Background: a brittle clear dome closes the front of an underwater camera. At depth the sea holds it on its seal; on deck and near the surface this part must.

Measured from the dome's centre, z aft:

- Dome: 35.5 outside radius, with a flange of 37.2 radius from z = 5 to 8.5. The flange's root is rounded to 0.75.
- Aluminium housing: front face at z = 8.5, 87 mm across and 7 thick. It may be machined outside the dome.
- Press the flange evenly with about 700 N, whatever the torque on the fasteners. Nothing hard may touch the dome.
- The camera tilts 80° each way, so nothing may stand ahead of z = 0.
- The float around it leaves a round space of 96 mm.
- Salt water, -10 to 50 °C. The dome is replaced on the quay with hand tools.

Make 200 a year.

Screws that pulled directly on the dome would load it by feel. This ring therefore bottoms on the housing, and its shoulder stops 1.1 mm short of the flange. An O-ring of 1.5 mm cord fills that gap. It is squeezed by 0.4 mm however hard the screws are turned, and its soft line spreads the 700 N.

The ring is turned from 6061-T6 and anodised, the same metal as the housing, so the pair does not corrode each other. It is 87 across, like the face behind it, and 8.5 long, so it ends at z = 0. The bore clears the dome by 0.4 at its front, and the recess clears the flange by 0.45.

Eight M2.5 screws sit on an 80 mm circle. Their heads sink 2.5 mm into pockets, flush with the front face and out of the camera's view.

The model, in CadQuery:

```python
"""Dome ring."""

import cadquery as cq

CLEAR = {2: 2.2, 2.5: 2.8, 3: 3.4, 4: 4.5, 5: 5.5, 6: 6.6}
DOME_R = 35.5
DOME_FLANGE = (37.2, 5, 8.5)
CUSHION_GAP = 1.1
RING_R = 43.5
RING_CIRCLE = 80
RING_SCREWS = 8
RING_POCKET_D, RING_SEAT = 4.8, 2.5

radius, z0, z1 = DOME_FLANGE
ring = (
    cq.Workplane("XZ")
    .polyline([
        (DOME_R + 0.4, 0),
        (RING_R - 0.6, 0),
        (RING_R, 0.6),
        (RING_R, z1),
        (radius + 0.45, z1),
        (radius + 0.45, z0 - CUSHION_GAP),
        (DOME_R + 0.4, z0 - CUSHION_GAP),
    ])
    .close()
    .revolve(360, (0, 0, 0), (0, 1, 0))
    .faces("<Z")
    .workplane(origin=(0, 0, 0))
    .polarArray(RING_CIRCLE / 2, 0, 360, RING_SCREWS)
    .cboreHole(CLEAR[2.5], RING_POCKET_D, RING_SEAT)
)

result = ring
```
